A quadcopter needs 4,000 of these arms a year; each carries one motor and is the piece expected to break in a crash, so it must slide out when a single M3 screw is removed. From the motor's axis, that screw lies 58.8 mm inboard, and two plates clamp the arm from there to about 53.5 mm; further in, the root enters a pointed pocket that is about 9 mm wide at 70 mm, 7.7 mm wide at 74 mm, and ends in a rounded point at 78.2 mm. The motor is 20.9 mm across and bolts on top with four M2 screws on a 12 mm circle, at 45 degrees to the arm, its 4 mm wide retaining washer and screw head reach 2.9 mm below its base, three 1.5 mm leads run inward side by side, and the propeller pulls up with 4.5 N.

A flat arm can be routed from sheet, and phenolic laminate is light and cuts cleanly. At 4 mm thick it carries the thrust easily: 4.5 N x 58.8 mm over 23 mm³ at the screw hole is 11 MPa. A hard knock at the motor can still break it, which is why it has to be quick to change.

The root tapers to a point with flanks that only widen outward. The pocket stops it from turning about its one screw, yet lets it slide straight out. From there the arm narrows to 8.4 mm, which still gives the three leads, 4.6 mm side by side, a flat bed.

At the motor, a 5.5 mm hole right through clears the retaining screw and washer. Three lobes on the outboard side stand about 2.5 mm beyond the motor, so that they meet the ground or a branch first. The fillets between lobes and neck avoid sharp notches.

CAD program (CadQuery, mm):

```python
"""Arm."""

import cadquery as cq
from math import cos, radians, sin, tan

ARM_T = 4
ARM_REACH = 58.8
M2_CLEAR, M3_CLEAR = 2.2, 3.2
ARM_ROOT = [(-78.6, 0, 1.2), (-75.4, 3.6, 3), (-ARM_REACH, 6.1, 20)]
ARM_WAIST, ARM_WAIST_X = 4.2, -38
ARM_HALF = ARM_ROOT + [(ARM_WAIST_X, ARM_WAIST, 60), (-10.5, ARM_WAIST, 5), (-5, 8.6, 3.6), (0.3, 6.2, 6), (8.9, 9.9, 1.9), (11, 7, 1.9), (9.1, 4.9, 1.3),
                       (9.1, 2.4, 1.3), (13, 1.8, 1.75)]
MOTOR_CIRCLE, MOTOR_RELIEF = 12, 5.5  # four M2 on the standard 12 mm circle


def outline(corners):
    points = [cq.Vector(x, y) for x, y, _ in corners]
    shape = cq.Workplane("XY")
    for i, (_, _, r) in enumerate(corners):
        corner = points[i]
        back = (points[i - 1] - corner).normalized()
        ahead = (points[(i + 1) % len(points)] - corner).normalized()
        half = back.getAngle(ahead) / 2
        start = corner + back * (r / tan(half))
        middle = corner + (back + ahead).normalized() * (r / sin(half) - r)
        end = corner + ahead * (r / tan(half))
        shape = shape.lineTo(start.x, start.y) if i else shape.moveTo(start.x, start.y)
        shape = shape.threePointArc((middle.x, middle.y), (end.x, end.y))
    return shape.close()


def turned(x, y, angle):
    return x * cos(radians(angle)) - y * sin(radians(angle)), x * sin(radians(angle)) + y * cos(radians(angle))


MOTOR_HOLES = [turned(MOTOR_CIRCLE / 2, 0, 45 + 90 * k) for k in range(4)]
ARM_OUTLINE = ARM_HALF + [(x, -y, r) for x, y, r in reversed(ARM_HALF[1:])]

arm = (
    outline(ARM_OUTLINE)
    .extrude(ARM_T)
    .faces(">Z")
    .workplane(origin=(0, 0, ARM_T))
    .pushPoints([(-ARM_REACH, 0)])
    .hole(M3_CLEAR)
    .pushPoints(MOTOR_HOLES)
    .hole(M2_CLEAR)
    .pushPoints([(0, 0)])
    .hole(MOTOR_RELIEF)  # room for the rotor's retaining screw
)

result = arm
```
